Inside the dry, sealed box of a pool robot a gear motor lies on its side and drives a shaft through the wall. It needs a support.

- Datum: the motor shaft's axis at the gearbox's front face.
- Gearbox: 36 mm across, boss 22 mm across and 2.5 mm high, four M3 threads 7 mm deep on a 28 mm circle at 45°. The motor reaches 96.5 mm behind its face, 102.5 mm with its terminals, and weighs about 0.41 kg.
- Box: two posts bored for 3.5 mm screws, tops 8.5 mm below the axis, 14 mm ahead of the face, 27.5 and 44.5 mm to one side. The floor is 19 mm below the axis.
- A coupling, 20 mm across, starts 12 mm ahead of the face and takes up small misalignment.
- Torque: 1.5 N m running, 2.8 N m in a jam, both directions.
- Screws must be reachable from above. Production: 30,000 yearly.

The posts stand beside the coupling, so the support is an angle: an upright plate on the motor's face and a foot that reaches forward over the posts.

The plate is 3 mm thick and follows the gearbox's 36 mm circle, which leaves 1 mm to the floor. A 22.1 mm hole centres it on the boss, and four holes take the M3 screws. The foot is 31 × 20 mm and 3.1 mm thick at the plate. Its near edge stays 20.5 mm from the axis, well clear of the coupling.

A jam of 2.8 N m tries to rock the foot about its screws. Over their 17 mm spacing that is 165 N each at worst. Two ribs along the foot's edges tie it to the plate so that the corner doesn't flex. Glass-filled nylon gives the stiffness, and in a dry box its thirst for water hardly matters. The coupling forgives what moulding leaves out of line, so nothing is machined.

The part in CadQuery (millimetres):

```python
"""Motor mount."""

import math
import cadquery as cq

FRONT_Y, FRONT_Z = 339, 70
MODULE = 2
RING_TEETH = 48
PINION_TEETH = 12
GEAR_CENTRES = MODULE * (RING_TEETH - PINION_TEETH) / 2
DRIVE_ANGLE = 135  # degrees from the robot's direction of travel, at which the drive's pinion sits round its front axle
DRIVE_Y = FRONT_Y + GEAR_CENTRES * math.cos(math.radians(DRIVE_ANGLE))
DRIVE_Z = FRONT_Z + GEAR_CENTRES * math.sin(math.radians(DRIVE_ANGLE))
MOTOR_X = 71
DRIVE_BOSS = (22, 2.5)
DRIVE_PCD = 28
MOUNT_SCREWS, MOUNT_Z = [(MOTOR_X + 14, y) for y in (269, 286)], 87


def mount_holes():
    """In the mount's frame: X level across the shaft, away from the posts, Y up, Z along the shaft, away from the gearbox."""
    return (
        cq.Workplane("XZ")
        .pushPoints([(y - DRIVE_Y, x - MOTOR_X) for x, y in MOUNT_SCREWS])
        .circle(3.9 / 2)
        .extrude(20, both=True)
    )


seat, rear = MOUNT_Z - DRIVE_Z, MOUNT_SCREWS[0][1] - 7 - DRIVE_Y

mount = (
    cq.Workplane("XY")
    .moveTo(rear, seat)
    .lineTo(-math.sqrt(18**2 - seat**2), seat)
    .threePointArc((18, 0), (0, 18))
    .lineTo(-12, 18)
    .lineTo(rear, seat + 8)
    .close()
    .moveTo(0, 0)
    .circle(DRIVE_BOSS[0] / 2 + 0.05)
    .polarArray(DRIVE_PCD / 2, 45, 360, 4)
    .circle(1.7)
    .extrude(3)
)

foot = (
    cq.Workplane("XY", origin=(rear, seat, 0))
    .rect(31, 3.1, centered=False)
    .workplane(offset=20)
    .center(0.2, 0)
    .rect(30.6, 2.9, centered=False)
    .loft(ruled=True)
)
mount = mount.union(foot)

for x in (rear + 1.6, rear + 29.4):
    rib = (
        cq.Workplane("XY", origin=(x, seat + 5, 2))
        .rect(2.2, 6)
        .workplane(offset=17)
        .center(0, -2.5)
        .rect(1.8, 0.5)
        .loft(ruled=True)
    )
    mount = mount.union(rib)

result = mount.cut(mount_holes())
```
